- Carries the display and keys of a hand controller, and closes its case.
- Datum: the seam plane, at the case's centre; z toward the user, y toward the top.
- Rear half: 76 x 160 mm at the seam, corners of 10 mm. Inside its rim, 1 mm thick, is a rebate 1.7 mm deep.
- Board: upper face at z = -3.9. Screws of 2.9 mm come up through it at x = ±26, y = ±66 and reach 5.9 mm above it.
- Display: 58 x 46 x 4.5 mm, glued in from behind at y = 34; its pane is 51.4 x 39.4 mm.
- Keypad: a self-adhesive foil, 56 x 48 mm, outside at y = -26. Its tail, 7 mm wide, has to reach the board from y = -46.
- On the seam: a cable bush with a 7 mm neck at the lower end, and a sounder's opening in the right side at y = 38.
- Disinfectant, daily handling.
- 300 a year.

Window, pillars and seam all come out of one mould, so this is an ABS moulding. Everything points along the pull and no slide is needed.

The shell is 11 mm deep, with a 2.2 mm wall, 1.5 degrees of draft and a 4 mm rounded edge for the hand. A lip 1 mm thick and 1.5 mm high enters the rear half's rebate with 0.2 mm of play, which lines up the two halves.

Four pillars run 12.7 mm down from the face to the board. They clamp it when the case is screwed shut, so the board needs no screws of its own. They are 5.6 mm across at the tip with a tapered 2.4 mm hole, which leaves 1.6 mm of wall round the hole.

The window is 52 x 40 mm, 0.3 mm larger than the pane on each side. A slot 18 x 3 mm at y = -46 passes the keypad's tail. It lies under the foil, which closes it against disinfectant.

CAD program (build123d, mm):

```python
"""Controller front."""

import math
from build123d import *

SEAM_PLAY = 0.2
BOARD_T = 1.6
CASE_W = 76
CASE_L = 160
CASE_HALF = 11
CASE_R = 10
CASE_EDGE = 4
CASE_WALL = 2.2
CASE_SCREWS = [(x, y) for x in (-26, 26) for y in (-66, 66)]
CASE_OUTLET_D, SOUND_SLOT = 7, (26, 2.4, 38)
DISPLAY_Y = 34
DISPLAY_WINDOW = (52, 40)
KEYPAD_TAIL_Y = -46
HAND_BOARD_Z = -5.5
UP = (Align.CENTER, Align.CENTER, Align.MIN)
Y = Vector(0, 1, 0)
Z = Vector(0, 0, 1)


def on(place, way):
    return Plane(origin=place, z_dir=way).location


def block(x, y, z, mode=Mode.ADD):
    with Locations((sum(x) / 2, sum(y) / 2, sum(z) / 2)):
        Box(abs(x[1] - x[0]), abs(y[1] - y[0]), abs(z[1] - z[0]), mode=mode)


def pins(places, way, d, length, end_d=None, mode=Mode.ADD):
    with Locations(*[on(p, way) for p in places]):
        if end_d is None:
            Cylinder(d / 2, length, align=UP, mode=mode)
        else:
            Cone(d / 2, end_d / 2, length, align=UP, mode=mode)


def oblong(plane, length, width):
    with BuildSketch(plane) as sketch:
        SlotOverall(length, width)
    return sketch.sketch


def rounded_box(plane, w, h, r):
    with BuildSketch(plane) as sketch:
        RectangleRounded(w, h, r)
    return sketch.sketch


def case_body(side, wall=0.0):
    """One half of the controller as a solid, that far under its skin. With a wall it runs on past the seam."""
    low, slope = -3 if wall else 0, math.tan(math.radians(1.5))
    with BuildPart() as body:
        insets = [(z, wall + z * slope) for z in (low, CASE_HALF - wall)]
        loft([rounded_box(Plane.XY.offset(side * z), CASE_W - 2 * i, CASE_L - 2 * i, CASE_R - i) for z, i in insets], ruled=True)
        fillet(body.faces().sort_by(Axis.Z)[-1 if side > 0 else 0].edges(), CASE_EDGE - wall)
    return body.part


def case_notches(side):
    """The lead's outlet and the sounder's slot, both on the seam."""
    length, width, at = SOUND_SLOT
    with BuildPart() as notches:
        pins([(0, -CASE_L / 2 - 2, 0)], Y, CASE_OUTLET_D, 6)
        block((-CASE_OUTLET_D / 2, CASE_OUTLET_D / 2), (-CASE_L / 2 - 2, 4 - CASE_L / 2), (0, -side * 4))
        block((CASE_W / 2 - 4, CASE_W / 2 + 2), (at - length / 2, at + length / 2), (side * width / 2, -side * 4))
    return notches.part


def case_half(side):
    lip = (CASE_WALL + side * SEAM_PLAY) / 2
    add(case_body(side))
    seam = rounded_box(Plane.XY, CASE_W - 2 * lip, CASE_L - 2 * lip, CASE_R - lip)
    extrude(seam, 1.5 if side > 0 else 1.7, dir=-Z, mode=Mode.ADD if side > 0 else Mode.SUBTRACT)
    add(case_body(side, CASE_WALL), mode=Mode.SUBTRACT)
    add(case_notches(side), mode=Mode.SUBTRACT)


def boss_roots(half, z):
    return [edge for edge in half.edges().filter_by(GeomType.CIRCLE) if edge.is_closed and abs(edge.center().Z - z) < 0.01]


feet, height = [(x, y, HAND_BOARD_Z + BOARD_T) for x, y in CASE_SCREWS], CASE_HALF - CASE_WALL - HAND_BOARD_Z - BOARD_T
with BuildPart() as front:
    case_half(1)
    pins(feet, Z, 5.6, height + 1, 5.9)
    fillet(boss_roots(front, CASE_HALF - CASE_WALL), 0.6)
    pins(feet, Z, 2.4, height + 0.4, 2.15, mode=Mode.SUBTRACT)
    extrude(rounded_box(Plane.XY.shift_origin((0, DISPLAY_Y, 0)), *DISPLAY_WINDOW, 2), CASE_HALF, mode=Mode.SUBTRACT)
    extrude(oblong(Plane.XY.shift_origin((0, KEYPAD_TAIL_Y, 0)), 18, 3), CASE_HALF, mode=Mode.SUBTRACT)

result = front.part
```
